The 24 V supply of a printer has open mains terminals at one end, and this cover must keep fingers off them. The supply is 115 mm wide and 50 mm deep, with one narrow side screwed to an upright. Measure across from that side and along from the terminal end. The 24 V leads use the terminals at 21.5 and 40.5 mm across; earth, neutral and live are at 69, 78.5 and 88. The terminals lie in a step 17 mm long, and their screws stand up to 19.5 mm from the back.

The opposite narrow side has M3 threads 28 mm along, at 12 and 38 mm from the back. The cover also carries a snap-in C14 inlet with switch (cut-out 27.5 x 47.5 mm, 32 mm deep behind the panel) and a cord bushing for a 14 mm hole with flats 12.6 mm apart. It sees 230 V for days on end. Ten a year.

Mains terminals call for a flame-retardant plastic, so this is ABS V0. At ten a year it is printed, standing on its closed end. Its safety as a mains housing still has to be tested.

It is a hood with 2 mm walls and 0.2 mm of play at front and back. It overlaps the supply by 34 mm, which covers the terminal step and reaches the two M3 threads. Alongside the supply it is open toward the upright, so that the supply can lie flat there.

Beyond the terminals it is 38 mm deep, to take the inlet's 27.5 mm cut-out in the front wall. The 24 V leads leave through the end wall, in a hole with two flats that keep the bushing from turning.

A 2 mm partition, 46.5 mm across, parts the 24 V leads from the mains side. It steps over the terminal screws at 22 mm from the back and runs 16 mm along above them.

CAD program (OpenSCAD, mm):

```openscad
// Supply cover. Slips over the supply's terminal end; open toward the upright above that end. A partition keeps the 24 V cores from the mains.

$fn = 96;

CLEAR = 3.4;  // M3 clearance hole, diameter
PSU_W = 115;
PSU_T = 50;
HOOD_BELOW = 38;
HOOD_ABOVE = 34;
HOOD_WALL = 2;
HOOD_SCREWS = [[12, 28], [38, 28]];  // y, z
INLET_AT = [-75, -19];  // x, z
HOOD_OUTLET = [-35, 15];  // x, y
HOOD_PARTITION = -46.5;
GRIP_HOLE = 14;  // panel hole, diameter
GRIP_FLATS = 12.6;  // panel hole, across its two flats

t = HOOD_WALL;
gap = 0.2;
eps = 0.01;

module block(x0, x1, y0, y1, z0, z1) {
    translate([x0, y0, z0])
        cube([x1 - x0, y1 - y0, z1 - z0]);
}

module double_d(d, flats) {
    intersection() {
        circle(d = d);
        square([d + 1, flats], center = true);
    }
}

module shell() {
    difference() {
        block(-PSU_W - t, 0, -t - gap, PSU_T + t + gap, -HOOD_BELOW, HOOD_ABOVE);
        block(-PSU_W, -t, -gap, PSU_T + gap, t - HOOD_BELOW, eps);
        block(-PSU_W, eps, -gap, PSU_T + gap, 0, HOOD_ABOVE + eps);
    }
}

// Its edges run into the floor and side walls
module partition() {
    translate([HOOD_PARTITION - t, 0, 0])
        rotate([90, 0, 90])
            linear_extrude(t)
                polygon([
                    [-gap - t / 2, -HOOD_BELOW + t / 2],
                    [PSU_T + gap + t / 2, -HOOD_BELOW + t / 2],
                    [PSU_T + gap + t / 2, 16],
                    [22, 16],
                    [22, -gap],
                    [-gap - t / 2, -gap]
                ]);
}

difference() {
    union() {
        shell();
        partition();
    }

    // IEC C14 inlet with switch
    block(INLET_AT[0] - 23.75, INLET_AT[0] + 23.75,
          PSU_T, PSU_T + 2 * t,
          INLET_AT[1] - 13.75, INLET_AT[1] + 13.75);

    // Cable grip outlet
    translate([HOOD_OUTLET[0], HOOD_OUTLET[1], -HOOD_BELOW - eps])
        linear_extrude(t + 2 * eps)
            double_d(GRIP_HOLE, GRIP_FLATS);

    // Screw holes
    for (p = HOOD_SCREWS)
        translate([-PSU_W + eps, p[0], p[1]])
            rotate([0, -90, 0])
                cylinder(d = CLEAR, h = t + 2 * eps);
}
```
